Electric heating bands in a vacuum furnace are carried by metal rods that come through the hot zone's inner wall. Each rod carries two bands. This part sits on the rod between wall and band; it spaces the band and insulates it. Distances run along the rod from the band's back.

- Rod: 6.35 mm.
- Band: has a 14 mm hole round the rod. The 13 mm neck of a front insulator comes through this hole and rests on the part's end.
- Wall: sheet metal, 35.0 mm away on the rod's axis, 7.5° out of square to the rod. The rod passes it in a slot 7 mm wide and up to 11 mm long.
- Load: the band weighs 2.1 kg and hangs on six rods.
- About 10 V, in vacuum, at up to 1,370 °C; no carbon.
- 24 per furnace, so 288 a year.

A bare rod would short its two bands together and to the wall. Alumina insulates at 1,370 °C and brings no carbon, and at 288 a year a press tool pays. The shape is a plain tube, pressed and fired, with one end then ground to length.

It is 22 mm across, which covers the band's hole by 4 mm all round and reaches 5.5 mm past each end of the wall's slot. The bore is 7 mm. That leaves 0.65 mm on the rod, while a scatter of 2% in firing is only 0.14 mm.

The wall leans by 7.5°, so one side of the rim touches first. The length allows for that and for a little play: 35.0 − 11 × tan 7.5° − 0.3 = 33.3 mm. Over this length the 2% of scatter in firing is 0.67 mm, more than the play, so a sleeve left as fired could be too long to go in. It is therefore pressed to come out of the kiln at 34.2 mm, at least 33.5 mm with the scatter, and one end is ground square to 33.3 mm, +0/−0.2 mm. A slanted end would sit flat, but only if each sleeve were turned the right way and stayed so. With square ends it may turn as it likes.

The part in CadQuery (millimetres):

```python
"""Support sleeve. It stands a little aslant on its flat of the hot face."""

import math
import cadquery as cq

GA14 = 1.9
SHIELD_T = (0.76, 0.38, 0.38, 0.38, 0.38)  # two of molybdenum, three of stainless steel
DRUM_R = 364.7
FACETS, FACET_BEND, LINING_PLAY = 12, 60, 0.2  # the lining's shields are faceted and round by turns, so that they touch along lines only
FACET_COS = math.cos(math.pi / FACETS)
SHIELD_R = [DRUM_R - GA14]  # inside each shield, across the flats of a faceted one, from the hot face to the drum
for k in reversed(range(len(SHIELD_T))):
    room = SHIELD_R[0] - LINING_PLAY - SHIELD_T[k]
    SHIELD_R = [round(room if k % 2 else (room - FACET_BEND) * FACET_COS + FACET_BEND, 2)] + SHIELD_R
HOT_R = SHIELD_R[0]
BAND_T = 1.21
BAND_CORNER = 297
SUPPORT_ANGLES = [-22.5 + 45 * k for k in range(6)]
BEAD_D = 22
SUPPORT_HOLE = 7
BAND_BACK = BAND_CORNER + BAND_T / 2


def sin(angle):
    return math.sin(math.radians(angle))


def cos(angle):
    return math.cos(math.radians(angle))


def make_tube(d, wall, length):
    return cq.Workplane("XY").circle(d / 2).circle(d / 2 - wall).extrude(length)


slant = SUPPORT_ANGLES[1] - 180 / FACETS

result = make_tube(BEAD_D, (BEAD_D - SUPPORT_HOLE) / 2, round((HOT_R - BEAD_D / 2 * sin(slant)) / cos(slant) - 0.3 - BAND_BACK, 1))
```
